This piece ties the two side rails of a fruit crusher together on the left and carries one lip of its hopper. The rails are 25 mm square steel tubes with inner faces 160 mm apart, and the piece fits between them.

From the crusher's centre, going left: gears turn out to 56 mm, the hopper's lip ends at 89 mm and needs at least 5 mm of flat seat, and the rubber feet begin at 126 mm. The seat lies 2.5 mm below the rail tops. Nothing may hang below the rails, which rest on the pail.

Two hopper catches pivot on M4 bolts 104 mm left of centre, at 7 mm toward the crank and 38 mm away from it. The bolts screw into closed-end rivet nuts for 6 mm holes, 13 mm long once set. The load is 100 N down. Juice drips past into food. Yearly need: 5,000.

A closed section suits a place where juice drips, and it needs room for a 13 mm rivet nut under its top wall. Rectangular S235 tube, 30 wide and 20 high with a 1.5 mm wall, gives both. With its seat 2.5 mm below the rail tops, it also ends 2.5 mm above their undersides.

I centre it 96.5 mm from the middle. It then spans 81.5 to 111.5 mm, so the lip gets 5.5 mm of flat seat beyond the tube's 2 mm corner radius, and the catch bolts land on the same flat, 7.5 mm outboard of the tube's centre line.

The tube is sawn square to 160 mm, drilled in a jig, welded and powder coated with the frame. The two 6.2 mm holes allow for the coat and pierce only the top wall, so nothing drains through into the food. At 100 N in mid span the stress is about 4.5 MPa.

The model, in FreeCAD:

```python
"""Left cross member.

The origin is the tube's own centre, 96.5 mm left of the crusher's.
x points right, y away from the crank, z up.
"""

import FreeCAD as App
import Part
from FreeCAD import Vector

M4 = 4
LOCK_RIVET_NUT = (M4, 6.2, 7, 13)
TUBE_WALL = 1.5
TUBE_R = 2
CROSS_L, CROSS_W, CROSS_H, CROSS_X = 160, 30, 20, 96.5
LOCK_X, LOCK_Y, LOCK_PITCH = 104, 15.5, 45
side = -1


def rounded_bar(width, length, height, radius):
    """Centred bar along y with its four long edges rounded."""
    bar = Part.makeBox(
        width, length, height, Vector(-width / 2, -length / 2, -height / 2)
    )
    long_edges = [e for e in bar.Edges if abs(e.tangentAt(e.FirstParameter).y) > 0.9]
    return bar.makeFillet(radius, long_edges)


bore = rounded_bar(
    CROSS_W - 2 * TUBE_WALL, CROSS_L, CROSS_H - 2 * TUBE_WALL, TUBE_R - TUBE_WALL
)

lock_holes = [
    Part.makeCylinder(
        LOCK_RIVET_NUT[1] / 2, CROSS_H, Vector(side * (LOCK_X - CROSS_X), y, 0)
    )
    for y in (LOCK_Y - LOCK_PITCH / 2, LOCK_Y + LOCK_PITCH / 2)
]

member = rounded_bar(CROSS_W, CROSS_L, CROSS_H, TUBE_R).cut(bore)
for hole in lock_holes:
    member = member.cut(hole)

result = member
Part.show(result)
```
